Four 20 × 40 mm uprights of a robot's column end level at the head, and this piece ties them together and carries what sits there: a loudspeaker needing a 48 mm hole 29 mm ahead of the middle, a small camera 20 mm behind it, a 100 × 56 mm circuit board 82 mm behind it, and a removable cap. M3 screws hold the loudspeaker at the corners of a 42 mm square, the camera at those of a 30 mm square and the board at those of a 90 × 46 mm rectangle. From the middle of the uprights' top plane, their screw ports are at ±28 and ±48 mm across and 145 mm ahead and behind; a ceiling panel hangs below on four M4 standoffs at ±48 mm across and 42 mm ahead and behind; the cap's two seats slope at 45 degrees, with screw points at ±74.5 mm across, 183 mm behind and 47 mm down, and cables rise between each pair of uprights. A 200 N blow can strike the cap square to that slope, on the midline and along a line 81 mm from a point 124 mm behind the middle and 2 mm above the datum plane; 1,000 a year.

One flat plate can tie the uprights and carry the electronics, and two bent wings can reach the sloping seats. I use S235 sheet, laser-cut, tapped and zinc plated.

The blow sets the thickness. It puts 200 N × 81 mm = 16 N·m on the roots of the two wings, or 8.1 N·m each. A wing 25 mm wide and 4 mm thick then sees 8,100 / (25 × 4² / 6) = 122 MPa, about half of yield. At 3 mm it would be about 215 MPa, too near 235.

The plate is 116 × 310 mm and takes eight M5 screws into the ports. Notches 34 mm wide in both ends let the cables up. The wings bend down by 45 degrees and end 8 mm past the cap's tapped M4 holes.

The model, in build123d:

```python
"""Head bridge. The front is -y, and z is the height above the floor: the uprights' top plane is at z = 1152."""

import math
from build123d import *

OPENING_Y = 128
OPENING_TOP = 1140
CAP_TOP = 1238
CAP_RIDGE_Y = 118
CAP = Plane((0, CAP_RIDGE_Y, CAP_TOP), (1, 0, 0), (0, 1, 1))  # the cap's sloping outer face, with y down its slope
SKY_Y = 20
CAP_SCREWS, CAP_SEAT = [(-74.5, 140), (74.5, 140)], 48
LINER_T = 2
CLEAR = {3: 3.4, 4: 4.5, 5: 5.5, 6: 6.6, 8: 9}  # clearance holes
SIDES = {"left": 1, "right": -1}


def paired(*points):
    """The points and their mirror images across the robot."""
    return [(s * x, *rest) for s in SIDES.values() for x, *rest in points]


def moved(points, centre):
    return [(x + centre[0], y + centre[1]) for x, y in points]


SHEET = 3
HEAD_AT = (0, 82)
HEAD_HOLES = paired((45, -23), (45, 23))
SPEAKER_Y, SPEAKER_SCREWS, SPEAKER_HOLE = -29, paired((21, -21), (21, 21)), 48
SKY_SCREWS = paired((15, -15), (15, 15))
LINER_Y = OPENING_Y + 2
UPRIGHT_FACE = LINER_Y + LINER_T + SHEET
UPRIGHT = (40, 20)
UPRIGHT_X = 38
UPRIGHT_Y = UPRIGHT_FACE + UPRIGHT[1] / 2
SLOT_X = [x for x, in paired((UPRIGHT_X - 10,), (UPRIGHT_X + 10,))]
UPRIGHT_PORTS = [(x, y) for x in SLOT_X for y in (-UPRIGHT_Y, UPRIGHT_Y)]
CEILING_Z, CEILING_LIFT, CEILING_SCREWS = OPENING_TOP + 2, 8, paired((48, -42), (48, 42))
UPRIGHT_TOP = CEILING_Z + LINER_T + CEILING_LIFT
HEAD_T = 4
HEAD_Z = UPRIGHT_TOP + HEAD_T
FAR = 1400  # past everything


def outline(corners):
    """A face through corners (x, y) or (x, y, radius)."""
    with BuildSketch() as sketch:
        with BuildLine():
            Polyline(*[c[:2] for c in corners], close=True)
        make_face()
        for x, y, r in [c for c in corners if len(c) > 2]:
            fillet(sketch.vertices().sort_by_distance((x, y, 0))[0], r)
    return sketch.sketch


def symmetric(half):
    return outline(half + [(-c[0], *c[1:]) for c in half[::-1]])


def folded(points, t):
    """The section of bent sheet that lies to the left of a line of points, with inside radii of one thickness."""
    points = [Vector(p) for p in points]
    lefts = [(b - a).normalized().rotate(Axis.Z, 90) for a, b in zip(points, points[1:])]
    near, far = [], []
    for p, a, b in zip(points, lefts[:1] + lefts, lefts + lefts[-1:]):
        q, turn = p + (a + b) * (t / (1 + a.dot(b))), a.cross(b).Z
        radii = ((), ()) if abs(turn) < 0.001 else ((2 * t,), (t,)) if turn > 0 else ((t,), (2 * t,))
        near.append((p.X, p.Y, *radii[0]))
        far.append((q.X, q.Y, *radii[1]))
    return outline(near + far[::-1])


def rounded(size, at, grow=0):
    """A rounded rectangle (width, height, radius) about (0, at)."""
    with BuildSketch() as sketch:
        with Locations((0, at)):
            RectangleRounded(size[0] + 2 * grow, size[1] + 2 * grow, size[2] + grow)
    return sketch.sketch


def holes(*groups):
    """Circles, from groups of (diameter, centres)."""
    with BuildSketch() as sketch:
        for d, centres in groups:
            with Locations(*centres):
                Circle(d / 2)
    return sketch.sketch


half, end = UPRIGHT_X + UPRIGHT[0] / 2, UPRIGHT_FACE + UPRIGHT[1]
knee = CAP_RIDGE_Y + CAP_TOP - CAP_SEAT * math.sqrt(2) - HEAD_Z
tip = CAP.from_local_coords((0, CAP_SCREWS[0][1] + 8, -CAP_SEAT))
wing_x, wing_w, root = CAP_SCREWS[1][0], 25, (95, 124)
with BuildPart() as bridge:
    with BuildSketch(Plane.XY.offset(UPRIGHT_TOP)):
        RectangleRounded(2 * half, 2 * end, 3)
        add(symmetric([(half, root[0] - 25), (wing_x + wing_w / 2, root[0]), (wing_x + wing_w / 2, root[1])]))
    extrude(amount=HEAD_T)
    with BuildSketch(Plane.YZ.offset(wing_x), Plane.YZ.offset(-wing_x)):  # two wings carry the head cap
        add(folded([(tip.Y, tip.Z), (knee, HEAD_Z), (root[1], HEAD_Z)], HEAD_T))
    extrude(amount=wing_w / 2, both=True)
    with BuildSketch():
        add(holes((CLEAR[5], UPRIGHT_PORTS), (4, CEILING_SCREWS), (SPEAKER_HOLE, [(0, SPEAKER_Y)]),
                  (3, moved(HEAD_HOLES, HEAD_AT) + moved(SPEAKER_SCREWS, (0, SPEAKER_Y)) + moved(SKY_SCREWS, (0, SKY_Y)))))
        add([rounded((34, 60, 8), y) for y in (-end, end)])  # cable ways
        add(rounded((76, 44, 10), -90))
    extrude(amount=FAR, mode=Mode.SUBTRACT)
    with BuildSketch(CAP):
        add(holes((4, CAP_SCREWS)))
    extrude(amount=-CAP_SEAT - 2 * HEAD_T, mode=Mode.SUBTRACT)

result = bridge.part
```
